Pace-setter wanted for a clockwork toy: a rocking piece that a star wheel throws from side to side. Its inertia alone must hold the beat near 155 a second.

Datum: its own axis and the inside of the case's floor, in mm.
- Star wheel, PA6: axis 2.4 forward and 3.2 down, so 4.0 away. It has six teeth, 2.9 in radius at the tips and 1.8 at the roots, from 1.5 to 2.6 high, and turns 26 times a second with 0.3 N mm, or 1.3 if a child forces the knob.
- Bearings of 1.28: the lower from 1.2 down to -1.0, the upper blind, from 5.1 to 6.8. The piece must stand in the lower one alone during assembly.
- The case's rear wall is 2.3 behind the axis. Above the axis there is free height of at least 12.
- From 2.9 up, a large gear's rim passes 1.8 from the axis.

Swing: about 9 degrees each way, 14 at most. Expect to need 300,000 a year.

The beat depends on inertia, so mass belongs far from the axis, and the only long free space is upward. A tail therefore carries a disc 3.2 mm across at 6.8 mm from the axis. The disc weighs about 12 mg, which gives 0.012 × 6.8² = 0.6 g mm². The beat itself is to be tested, and the disc is the place to tune it.

The yoke spans the star wheel with a wedge-shaped pallet on each side, 45 degrees off the line of centres. The tips reach to 2.46 mm from the wheel's axis, between its roots and tips, so one pallet is pushed out as the other comes in. They are rounded to 0.2 mm.

It is injection moulded in acetal, which slides well on the PA6 star. The blade is 1.1 mm thick, level with the star. The pivots are 1.2 mm, and the lower one is 2.2 mm long, so the fork stands upright before the upper bearing is on.

The model, in build123d:

```python
"""Fork. The escape wheel, which is the star, lies along +x. The tail's inertia sets the pace.

The fork's axis is z, and z = 0 lies 4.5 above the inside of the case's floor. The toy's upward direction is at -143 degrees from +x.
"""

from math import cos, radians, sin
from build123d import *

def polar(radius, angle, centre=(0, 0)):
    return Vector(centre) + Vector(radius * cos(radians(angle)), radius * sin(radians(angle)))


UP = (Align.CENTER, Align.CENTER, Align.MIN)
LEAD_IN = 0.3
CASE_W = 11
FLOOR = 1
SIDE = CASE_W / 2
GEAR_FLOOR = -SIDE + FLOOR
END_PLAY = 0.1
MODULE = 0.3
DRIVE_TEETH, CAM_PINION, CAM_TEETH, MIDDLE_PINION, MIDDLE_TEETH, ESCAPE_PINION = 41, 10, 30, 8, 24, 8
MESH_IN = 0.05  # the bearings stand this much closer, as the teeth push the shafts apart: the contact ratio stays above 1.1 with all play taken up
TO_CAM, TO_MIDDLE, TO_ESCAPE, TO_FORK, FORK_REACH = 232, 348, 20, 53, 4
WIND_AT = Vector(0, 0)
CAM_AT = polar(MODULE * (DRIVE_TEETH + CAM_PINION) / 2 - MESH_IN, TO_CAM, WIND_AT)
MIDDLE_AT = polar(MODULE * (CAM_TEETH + MIDDLE_PINION) / 2 - MESH_IN, TO_MIDDLE, CAM_AT)
ESCAPE_AT = polar(MODULE * (MIDDLE_TEETH + ESCAPE_PINION) / 2 - MESH_IN, TO_ESCAPE, MIDDLE_AT)
FORK_AT = polar(FORK_REACH, TO_FORK, ESCAPE_AT)
TIER_2 = (-3, -1.9)
PIVOT_D = 1.2
ARBOR_D = 1.8
HOUSING_H = 1.2
PIVOT_TOP = 2.2
ARBORS = {"middle": (MIDDLE_AT, GEAR_FLOOR, -SIDE), "escape": (ESCAPE_AT, GEAR_FLOOR, -SIDE - HOUSING_H), "fork": (FORK_AT, GEAR_FLOOR + HOUSING_H, -SIDE)}
PALLET_AT, PALLET_SPAN, PALLET_ANGLE, PALLET_L, PALLET_R = 2.35, 45, 40, 1.25, 0.2
YOKE_R = 3.7
YOKE_T = 0.9
TAIL_L = 6.8
TAIL_D = 3.2
TAIL_ANGLE = -128


def rod(d, start, end, at=(0, 0), mode=Mode.ADD):
    """Adds a cylinder along z to the part in hand."""
    with Locations((*tuple(at)[:2], min(start, end))):
        Cylinder(d / 2, abs(end - start), align=UP, mode=mode)


def pivoted_arbor(part, name):
    """Adds an arbor with a chamfered pivot at each end. Its shoulder runs on the gear case, and its upper tip in the partition."""
    _, face, end = ARBORS[name]
    rod(ARBOR_D, face + END_PLAY, TIER_2[1])
    rod(PIVOT_D, end + END_PLAY, PIVOT_TOP)
    ends = part.edges().group_by(Axis.Z)
    chamfer(ends[0] + ends[-1], LEAD_IN)


wheel = Vector(FORK_REACH, 0)
with BuildPart() as fork:
    pivoted_arbor(fork, "fork")
    with BuildSketch(Plane.XY.offset(TIER_2[0])) as plan:
        # Yoke with a wedge-shaped pallet at each end
        outward = 180 - PALLET_SPAN
        tip = polar(PALLET_AT, outward, wheel)
        heel, knee = polar(PALLET_L, outward - PALLET_ANGLE, tip), polar(PALLET_L, outward + PALLET_ANGLE, tip)
        Polygon(tip, heel, polar(YOKE_R + YOKE_T / 2, outward + 8, wheel), (-YOKE_T, 0), (YOKE_T / 2, 0), knee, align=None)
        fillet(plan.vertices().sort_by_distance(tip)[0], PALLET_R)
        mirror(about=Plane.XZ)
        # Tail
        SlotCenterPoint(polar(TAIL_L / 2, TAIL_ANGLE), polar(TAIL_L, TAIL_ANGLE), ARBOR_D - 0.2)
        with Locations(polar(TAIL_L, TAIL_ANGLE)):
            Circle(TAIL_D / 2)
    extrude(amount=TIER_2[1] - TIER_2[0])

result = fork.part
```
